Three identical leaves, stacked flat, form the bayonet of an oil tank's filler cap: their ends pass the neck's notches, turn 90° and pull the cap down.

- Fixing: under a plate 1.5 mm thick, by two 3.2 mm rivets 8 mm apart, on a line square to the lugs. The rivet heads are 6.7 mm across; plate and stack together may be 3.5 mm.
- Neck: mouth 42 mm across, with two opposite notches 13.3 mm wide that reach to radius 25 mm.
- Lands: under the neck's lip, radius 21 to 22.5 mm. They bend the lugs by 0.9 mm; a hump on the way bends them by 1.2 mm.
- Pull on the cap when locked: at least 110 N in all, to hold 0.5 bar.
- No lasting set after years of daily use, with oil vapour at 130 °C.
- 9,000 leaves a year.

The lugs must give 1.2 mm over a short arm and spring back, which calls for thin, hard metal: 0.5 mm strip of stainless spring steel 301, laser cut and tumbled.

From the rivet heads' edge to the lands the arm is about 18.4 mm. Treated as a plain cantilever, a 0.5 mm leaf sees 3 × 193,000 × 0.5 × 1.2 / (2 × 18.4²) = 510 MPa on the hump. A single leaf 1.5 mm thick would see three times that, more than the strip bears. The stack of three is 1.5 mm, within the rivets' grip.

Force comes from width. Each leaf is 30 mm wide across its middle and tapers to 8 mm lugs. I estimate 130 N for the stack, to be tested. The corners still pass the 42 mm mouth.

The lugs reach to radius 24.7 mm, inside the notches, with 2.2 mm rounded corners. Two holes of 3.3 mm keep the leaf from turning on the cap.

CAD program (CadQuery, mm):

```python
"""Cap spring."""

import cadquery as cq

LEAF_T = 0.5
NOTCH_ROUND = 2.2
LUG_R, LUG_W, LUG_L, SPRING_W, SPRING_MIDDLE = 24.7, 8, 5, 30, 16
RIVET_HOLE = 3.3
RIVET_PITCH = 8
RIVETS = [(0, side * RIVET_PITCH / 2) for side in (-1, 1)]

half = [
    (SPRING_MIDDLE / 2, SPRING_W / 2),
    (LUG_R - LUG_L, LUG_W / 2),
    (LUG_R, LUG_W / 2),
    (LUG_R, -LUG_W / 2),
    (LUG_R - LUG_L, -LUG_W / 2),
    (SPRING_MIDDLE / 2, -SPRING_W / 2),
]

spring = (
    cq.Workplane("XY")
    .polyline(half + [(-x, -y) for x, y in half])
    .close()
    .extrude(LEAF_T)
    .edges("|Z and (not (>X or <X))")
    .fillet(5)
    .edges("|Z and (>X or <X)")
    .fillet(NOTCH_ROUND)
    .intersect(cq.Workplane("XY").circle(LUG_R).extrude(LEAF_T))
    .faces(">Z")
    .workplane(origin=(0, 0, 0))
    .pushPoints(RIVETS)
    .hole(RIVET_HOLE)
)

result = spring
```
